Each end of a fuse link is closed by a plate that also carries the lug for the fitter's handle. One shape must serve both ends. Positions count from the body's axis, with the lug toward −y.

- Body: 50 mm square, edges chamfered 1 mm, cavity 38 mm square with corners of 12 mm radius, which leave ceramic for the corner screws. Gas pushes outward at 3 bar.
- Four 3.5 mm screws on a 39 mm square; the ceramic's holes may lie 0.28 mm off.
- Contact blade at y +1.2: 6 mm in x, 20 mm in y, edges tapering at 30° a side to a 2 mm nose radius.
- Two M4 screws at x ±8.5, y +1.2 hold the blade's foot behind the plate.
- A brass cup or plug, 4.9 mm across under an 8 mm rim, at y −13.5.
- Handle: lug 2 to 2.5 mm thick, seat 39.2 to 40.8 mm from the blade's +y edge, head 10 mm wide on a 6 mm neck, for a 2 mm handle plate.
- Pull: 175 N toward −y, and 4 N·m from the blade.
- 200,000 a year.

Aluminium 5052-H32 sheet, 2.5 mm thick, is pierced and blanked in a progressive die with the lug in one piece.

The worst section runs through the blade's slot and the two M4 holes, where 33.8 mm of width remains. Even if it took the whole 4 N·m, the stress would be 4000 / 35 = 114 MPa, against a yield near 190.

Sheet of 2.5 mm lies on the lug's upper limit, so the lug is coined to 2.1 mm. This is done from the inner face, and the outer one stays flat. The neck then carries 175 / 12.6 = 14 MPa. It is 2.5 mm long for the 2 mm handle plate, with the seat at 39.5 mm. A 17 mm wide shoulder leads the pull into the plate.

Corner holes of 4.2 mm absorb the ceramic's scatter. The slot has 0.1 mm of play round the blade, and the cup's hole is 5 mm.

CAD program (CadQuery, mm):

```python
"""End plate. z = 0 is the outer face; the lug is coined thinner from the inner one."""

from math import radians, sin, tan
import cadquery as cq

BLADE_T, BLADE_W = 6, 20
BLADE_Y = 1.2  # off the body's middle, toward the base
LEAD_ANGLE, NOSE_R, FLANK_R = 30, 2, 4
PLATE_W, PLATE_T, PLATE_R = 49, 2.5, 5
SLOT_PLAY = 0.1
LUG_SEAT = 39.5  # from the blade's far edge
LUG_H, LUG_W, LUG_T, LUG_R = 9.5, 10, 2.1, 0.8
LUG_NECK_W, LUG_NECK_H, LUG_NECK_R = 6, 2.5, 0.3
SHOULDER_W, SHOULDER_R = 17, 2.5
CORNER_PITCH, CORNER_HOLE = 39, 4.2  # the hole takes up the fired body's 1% of scatter
SCREW_PITCH, SCREW_HOLE = 17, 4.5
CUP_Y = -13.5
SEAT_D = 5  # for the cup above and the plug below
LUG_Y = BLADE_Y + BLADE_W / 2 - LUG_SEAT


def both_sides(half):
    """A whole outline of (x, y, radius) corners from its +x half."""
    return half + [(-x, y, r) for x, y, r in reversed(half) if x]


def rounded(corners):
    """The plate's thickness of an outline of (x, y, radius) corners."""
    body = cq.Workplane("XY").polyline([(x, y) for x, y, _ in corners]).close().extrude(-PLATE_T)
    for x, y, r in corners:
        corner = cq.selectors.NearestToPointSelector((x, y, -PLATE_T / 2))
        body = body.edges("|Z").edges(corner).fillet(r)
    return body


def blade_outline(grow=0, at=0):
    """The blade's section: both edges taper to a round nose that spreads the jaws."""
    x, nose, flank = BLADE_T / 2 + grow, NOSE_R + grow, FLANK_R + grow
    apex = BLADE_W / 2 - NOSE_R + nose / sin(radians(LEAD_ANGLE))
    y = apex - x / tan(radians(LEAD_ANGLE))
    return both_sides([(0, at - apex, nose), (x, at - y, flank), (x, at + y, flank), (0, at + apex, nose)])


def plate_outline():
    edge, head = PLATE_W / 2, LUG_Y - LUG_NECK_H
    return both_sides([(LUG_W / 2, LUG_Y - LUG_H, LUG_R), (LUG_W / 2, head, LUG_R),
                       (LUG_NECK_W / 2, head, LUG_NECK_R), (LUG_NECK_W / 2, LUG_Y, LUG_NECK_R),
                       (SHOULDER_W / 2, LUG_Y, LUG_R), (SHOULDER_W / 2, -edge, SHOULDER_R),
                       (edge, -edge, PLATE_R), (edge, edge, PLATE_R)])


CORNERS = [(x * CORNER_PITCH / 2, y * CORNER_PITCH / 2) for x in (-1, 1) for y in (-1, 1)]
SCREWS = [(x * SCREW_PITCH / 2, BLADE_Y) for x in (-1, 1)]

coined = (
    cq.Workplane("XY", origin=(0, -PLATE_W * 3 / 2, -LUG_T - PLATE_T))
    .box(PLATE_W, PLATE_W, PLATE_T, centered=(True, False, False))
)

plate = (
    rounded(plate_outline())
    .cut(rounded(blade_outline(SLOT_PLAY, BLADE_Y)))
    .cut(coined)
    .pushPoints(CORNERS).hole(CORNER_HOLE)
    .pushPoints(SCREWS).hole(SCREW_HOLE)
    .pushPoints([(0, CUP_Y)]).hole(SEAT_D)
)

result = plate
```
